An air actuator has to show its ratings for as long as it is in use, with traces of grease about and temperatures of 5 to 60 °C. The place for them is the top of a black anodised round body, 42 mm in diameter. Measured back from the joint in that body, the smooth surface runs to 11.7 mm, where a milled notch begins. Nothing may stand out beyond 22 mm from the axis. An operator applies it by hand at the end of assembly, 20,000 times a year.

Grease and handling would soon spoil paper, so this is self-adhesive PET film, cut flat on a steel-rule die and laid round the body. Blank film would show no ratings, and grease and fingers would wear away bare ink. So before it is cut, the film is printed in black with the size (20), the swing (90°), the air pressure (0.15 to 0.7 MPa) and the temperature (5 to 60 °C), and covered with clear PET film. The printed film is 0.1 mm thick and the clear one 0.05 mm, each with 0.025 mm of adhesive under it, which makes 0.2 mm in all.

It is 10 mm wide. An edge that bridges a gap could be lifted, and a label laid by hand can land 0.5 mm off. Its middle therefore lies 5.85 mm behind the joint, halfway along the smooth surface. That leaves 0.85 mm to the joint and to the notch, and still 0.35 mm when the label lands 0.5 mm off. With its middle at 6.3 mm it would have only 0.4 mm to the notch, 0.1 mm too little. The model is drawn about the label's own middle, and its heading gives the distance at which that goes on the body. It wraps 80 degrees of the body, about 29 mm, which can still be seen from one side.

At 0.2 mm thick the film follows the curve easily and reaches only 21.2 mm from the axis. The corners are rounded to 1 mm, because square ones peel first.

The model, in OpenSCAD:

```openscad
// Rating label, curved as it lies on the body.
//
// z runs along the body's axis, toward the joint, and +y is up. z = 0 is the label's middle, which goes 5.85 behind the joint.

$fn = 360;

BODY_D = 42;
LABEL_T = 0.2;  // printed film, the clear film over it, and the adhesive under each
RATING_W = 10;
RATING_ARC = 80;
RATING_CORNER = 1;

eps = 0.01;

// What a rounded corner leaves of a square one, with the corner at the origin
module corner_waste(r) {
    difference() {
        translate([-eps, -r])
            square([r + eps, r + eps]);
        translate([r, -r])
            circle(r);
    }
}

module rating_label() {
    difference() {
        rotate([0, 0, 90 - RATING_ARC / 2])
            rotate_extrude(angle = RATING_ARC)
                translate([BODY_D / 2, -RATING_W / 2])
                    square([LABEL_T, RATING_W]);

        // Corners, each cut square to the label's end
        for (x = [0, 1], z = [0, 1])
            mirror([x, 0, 0])
                mirror([0, 0, z])
                    rotate([0, 0, 90 - RATING_ARC / 2])
                        translate([BODY_D / 2 - 1, 0, RATING_W / 2])
                            rotate([90, 0, 90])
                                linear_extrude(LABEL_T + 2)
                                    corner_waste(RATING_CORNER);
    }
}

rating_label();
```
